Inside a small electric aeroplane, a servo board and a radio receiver need a common place under the hatch. Positions are from the shelf's middle, on the pod's centreline.

- Servo board: 62 x 48 mm, centre 1 mm ahead and 15 mm to port. It stands on four 10 mm standoffs with M2.5 screws, on a pattern of 55 x 41 mm, and has a converter that needs air on both faces.
- Receiver: 40 x 22 x 12 mm, 11 g, centre 24 mm to starboard, to be held by a 12 mm hook-and-loop strap.
- Pod sides: 2 mm thick, inner faces 41 mm off the centreline, may be slotted.
- A frame stands 43 mm behind the middle; leave at least 8 mm ahead of it for leads.
- Landing shock: 15 g. Taking the board as 30 g, that is about 6 N in all.
- Volume: three a year.

With only 6 N to carry, the layout of the two devices decides the shape. A 2 mm plywood plate, laser-cut, spans the 82 mm between the sides and hangs on one 14 mm tab in each. It is 66 mm long, just enough for the board's screws, and leaves 10 mm to the frame behind for the leads.

The board's four holes are 2.7 mm. Under the board a 50 × 38 mm window lets air reach its lower face and takes out about a third of the plate. Rims of 7 to 9 mm remain around it on the three outer sides.

Two slots, 13.6 × 2.4 mm, lie along the receiver's edges, so the strap pulls straight down on it and the receiver comes out without tools.

The model, in build123d:

```python
"""Radio shelf. X runs aft from the aeroplane's nose tip, so the shelf's middle is at x = 279; Y runs to starboard from the centreline, Z up from the shelf's lower face."""

from build123d import *

PLY = 2
POD_SKIN = 2
GLUE = 0.1  # bond line, each side
M25_CLEAR = 2.7
STRAP_W, STRAP_T = 12, 0.8
PORT, STARBOARD = -1, 1
SIDES = (PORT, STARBOARD)
POD_HALF = 45
SIDE_OUT = POD_HALF - POD_SKIN
SIDE_IN = SIDE_OUT - PLY
TAB = 14
SHELF_X = (246, 312)
RECEIVER, RECEIVER_AT = (40, 22, 12), (279, 24)
BOARD_AT = (278, -15)
BOARD_HOLES = [(x * 27.5, y * 20.5) for x in (-1, 1) for y in (-1, 1)]


def patch(x0, x1, y0, y1, radius=0, mode=Mode.ADD):
    """A rectangle between these lines, in the open sketch."""
    with Locations(((x0 + x1) / 2, (y0 + y1) / 2)):
        if radius:
            RectangleRounded(abs(x1 - x0), abs(y1 - y0), radius, mode=mode)
        else:
            Rectangle(abs(x1 - x0), abs(y1 - y0), mode=mode)


def holes(places, diameter):
    with Locations(*places):
        Circle(diameter / 2, mode=Mode.SUBTRACT)


def slots(places, width, height, play=GLUE):
    """Openings for tabs or fitted parts of this size."""
    with Locations(*places):
        Rectangle(width + 2 * play, height + 2 * play, mode=Mode.SUBTRACT)


def strap_slots(stations, y, width):
    slots([(x, y + side * (width + STRAP_T) / 2) for x in stations for side in SIDES], STRAP_W, STRAP_T, 0.8)


with BuildPart() as shelf:
    with BuildSketch():
        patch(*SHELF_X, -SIDE_IN, SIDE_IN)
        patch((sum(SHELF_X) - TAB) / 2, (sum(SHELF_X) + TAB) / 2, -SIDE_OUT, SIDE_OUT)
        holes([(BOARD_AT[0] + x, BOARD_AT[1] + y) for x, y in BOARD_HOLES], M25_CLEAR)
        strap_slots(RECEIVER_AT[:1], RECEIVER_AT[1], RECEIVER[1])
        with Locations(BOARD_AT):
            RectangleRounded(50, 38, 10, mode=Mode.SUBTRACT)
    extrude(amount=PLY)

result = shelf.part
```
